Each shoulder of a delta robot needs a bracket that hangs its drive under the hub. A robot has three, so 90 are needed a year.

Datum: shoulder axis; x outward, y up, z toward the motor, in mm.

- Hub plate underside at y 44.3, with M5 screws at x −22 and 20 and a 5 mm dowel at x −6, all at z 7.5.
- Gearbox: 60 diameter, face at z 8, pilot 40, four M5 threads on a 52 circle at 45°.
- The arm swings past with its near face at z −3.
- Two 5 mm stop pins for the arm at (6.3, 35.4) and (−17.7, −35.9); M5 sensor at (32.5, 13).
- A cover, 80 wide and reaching down to y −66, butts against the motor side. Its support bar has M4 threads at x 0, y −49 and −59.
- Drive: 1.5 kg, 12 N·m peak. Dry room.

The arm should run close to the gearbox's bearings, yet the bracket needs a thick top edge for its screws. A 15 mm plate with a recess gives both: the 61 mm recess is 7 mm deep and leaves an 8 mm web, on which the gearbox seats.

I mill it from 6061 aluminium. Gearbox seat, pilot bore and top edge are cut in one set-up, so the shoulder axis is true to the hub.

The arm passes 3 mm away, so the gearbox and bar screws are countersunk on that side. The M5 threads in the top edge are 9 mm deep; with their tap drill they end 2.4 mm higher than the top of the recess. At 12 N·m the upper stop pin takes over 12/0.036 = 333 N, so the press-fit holes for both pins use the full 15 mm. The outline follows the cover: 80 mm wide, with its lower corners cut off.

The model, in OpenSCAD:

```openscad
// Motor plate. Drawn round the shoulder axis, with the arm's side on z = 0 and the motor's side up.

$fn = 96;
eps = 0.01;

BEAM_UNDER_Z = 712;
HUB_PLATE = 12.7;
HUB_Z = BEAM_UNDER_Z - HUB_PLATE;
COVER_WALL = 2.5;
SHOULDER_Z = 655;
MOTOR_PLATE = [80, 15];
COVER_BOTTOM_Z = 589;
COVER_CHAMFER = 16;
MOTOR_PLATE_SCREWS = [-22, 20];
MOTOR_PLATE_DOWEL = -6;
COVER_BAR = [9.525, 19.05, 66];
COVER_BAR_PITCH = 10;
COVER_BAR_Y = COVER_BOTTOM_Z - SHOULDER_Z + COVER_WALL + COVER_BAR[1] / 2;
COVER_BAR_SCREWS = [for (s = [-1, 1]) [0, COVER_BAR_Y + s * COVER_BAR_PITCH / 2]];
HOME_SENSOR = [32.5, 13];
BUFFERS = [[6.3, 35.4], [-17.7, -35.9]];
STOP_PIN = [5, 24];
GEARBOX_D = 60;
GEARBOX_PILOT = 40;
GEARBOX_CIRCLE = 52;
GEARBOX_WEB = 8;
PITCH = [[3, 0.5], [4, 0.7], [5, 0.8], [6, 1], [8, 1.25], [12, 1.75]];
CLEAR = [[3, 3.4], [4, 4.5], [5, 5.5], [8, 9], [12, 13]];
SINK = [[3, 6.72], [4, 8.96], [5, 11.2]];  // ISO 10642
LEAD_IN = 0.4;
PRESS_FIT = 0.02;

top = HUB_Z - SHOULDER_Z;
thick = MOTOR_PLATE[1];

function circle_of(diameter, count, start = 45) =
    [for (k = [0 : count - 1]) diameter / 2 * [cos(start + 360 * k / count), sin(start + 360 * k / count)]];

// Holes start at z = 0 and go down.
module drilled(d, depth, mouth = 0) {
    translate([0, 0, -depth])
        cylinder(d = d, h = depth + eps);
    if (mouth > 0) {
        sink = (mouth - d) / 2;
        translate([0, 0, -sink])
            cylinder(d1 = d, d2 = mouth + 2 * eps, h = sink + eps);
    }
}

module reamed(d, depth) {
    drilled(d, depth, d + 2 * LEAD_IN);
}

module countersunk(size, depth) {
    drilled(lookup(size, CLEAR), depth, lookup(size, SINK));
}

// A blind thread, with three pitches of tap drill below it.
module tapped(size, depth) {
    pitch = lookup(size, PITCH);
    drilled(size, depth);
    drilled(size - pitch, depth + 3 * pitch);
}

// Places on the arm's side.
module on_arm_side(points) {
    for (p = points)
        translate([p[0], p[1], 0])
            rotate([180, 0, 0])
                children();
}

// A place on the top edge, halfway through the plate.
module on_top_edge(x) {
    translate([x, top, thick / 2])
        rotate([-90, 0, 0])
            children();
}

// The end of a motor cover, round the shoulder axis.
module cover_outline(top) {
    w = MOTOR_PLATE[0] / 2;
    low = COVER_BOTTOM_Z - SHOULDER_Z;
    c = COVER_CHAMFER;
    polygon([[-w, top], [-w, low + c], [c - w, low], [w - c, low], [w, low + c], [w, top]]);
}

difference() {
    linear_extrude(height = thick)
        cover_outline(top);

    translate([0, 0, thick]) {
        drilled(GEARBOX_D + 1, thick - GEARBOX_WEB);
        translate(HOME_SENSOR)
            drilled(5, thick + eps);
    }
    translate([0, 0, GEARBOX_WEB])
        reamed(GEARBOX_PILOT, GEARBOX_WEB + eps);

    on_arm_side(circle_of(GEARBOX_CIRCLE, 4))
        countersunk(5, GEARBOX_WEB + eps);
    on_arm_side(COVER_BAR_SCREWS)
        countersunk(4, thick + eps);
    on_arm_side(BUFFERS)
        reamed(STOP_PIN[0] - PRESS_FIT, thick + eps);

    for (x = MOTOR_PLATE_SCREWS)
        on_top_edge(x)
            tapped(5, 9);
    on_top_edge(MOTOR_PLATE_DOWEL)
        reamed(5 - PRESS_FIT, 9);
}
```
